- Hand-tightened screw for a rotary table, used in three places: two pull down clamps that lock the table, and one presses on a sleeve to keep it from turning.
- Datum: the body's front face. All three enter M6 threads there.
- Clamps: 11.5 mm high on that face, with 6.6 mm holes over threads 15 mm deep.
- Sleeve: its surface lies 13 mm below the face, and the thread opens into its bore at 12 mm.
- Lever: 4 mm plate, gripped 35 mm out, with a twelve-point eye 7.1 mm across flats. A flanged M4 × 6 screw holds it on, and it is lifted off to be reset.
- The table's rim passes 8.5 mm from a clamp screw's axis.
- Each clamp needs 1,600 N, from about 1.9 N m on the lever.
- Chips and cutting oil, used daily; 4,500 a year.

One screw can serve all three places if its length suits both jobs. At 24 mm it goes 12.5 mm into the body under a clamp. On the sleeve its tip touches while the head still stands 11 mm above the face.

It is turned from C45 bar and zinc plated. Under a clamp, 1,600 N on the M6 thread's 20.1 mm² is 80 MPa. The sleeve is the worst: no head rubs there, so at a friction of 0.15 the same 1.9 N m pushes with about 2,200 N, and on the tip's 15.9 mm² that is 140 MPa. C45 yields at about 340 MPa, so both hold. The tip is turned down to 4.5 mm, below the thread's core, so that if it spreads against the sleeve it won't jam in the thread.

The 12 mm head clears the table's rim by 2.5 mm. Its underside bears on only 9 mm, which keeps friction near the axis and leaves more of the hand's torque for clamping.

A milled hexagon, 7 mm across flats, carries the lever. It is 3.7 mm high, less than the 4 mm plate, so the flanged screw grips the lever and not the hexagon. The M4 hole stops 1.2 mm above the head's underside and leaves the shank solid.

CAD program (CadQuery, mm):

```python
"""Lock screw.

Z = 0 is the underside of the head, and the tip points to -Z. The body's front
face lies at Z = -11.5 under a clamp, and at Z = -11 when the tip meets the sleeve.
"""

import math

import cadquery as cq

SCREW_THREAD = 6
SCREW_L = 24
SCREW_TIP_D = 4.5
SCREW_TIP_L = 1.5
SCREW_FACE_D, SCREW_HEAD_D, SCREW_HEAD_H, HEX_AF, HEX_H = 9, 12, 6, 7, 3.7
CAP_SCREW = 4
CAP_HOLE = 8.5


def turned(outline):
    """A body of revolution about Z, from its half section as (diameter, z)."""
    return (
        cq.Workplane("XZ")
        .polyline([(d / 2, z) for d, z in outline])
        .close()
        .revolve(360, (0, 0, 0), (0, 1, 0))
    )


SCREW_OUTSIDE = [
    (SCREW_TIP_D, -SCREW_L),
    (SCREW_TIP_D, SCREW_TIP_L - SCREW_L),
    (SCREW_THREAD, SCREW_TIP_L + 0.75 - SCREW_L),
    (SCREW_THREAD, 0),
    (SCREW_FACE_D, 0),
    (SCREW_HEAD_D, 1.5),
    (SCREW_HEAD_D, SCREW_HEAD_H),
]

hexagon = (
    cq.Workplane("XY", origin=(0, 0, SCREW_HEAD_H))
    .polygon(6, HEX_AF / math.cos(math.pi / 6))
    .extrude(HEX_H)
)

screw = (
    turned([(0, -SCREW_L), *SCREW_OUTSIDE, (0, SCREW_HEAD_H)])
    .union(hexagon)
    .faces(">Z")
    .workplane()
    .hole(CAP_SCREW, CAP_HOLE)
)

result = screw
```
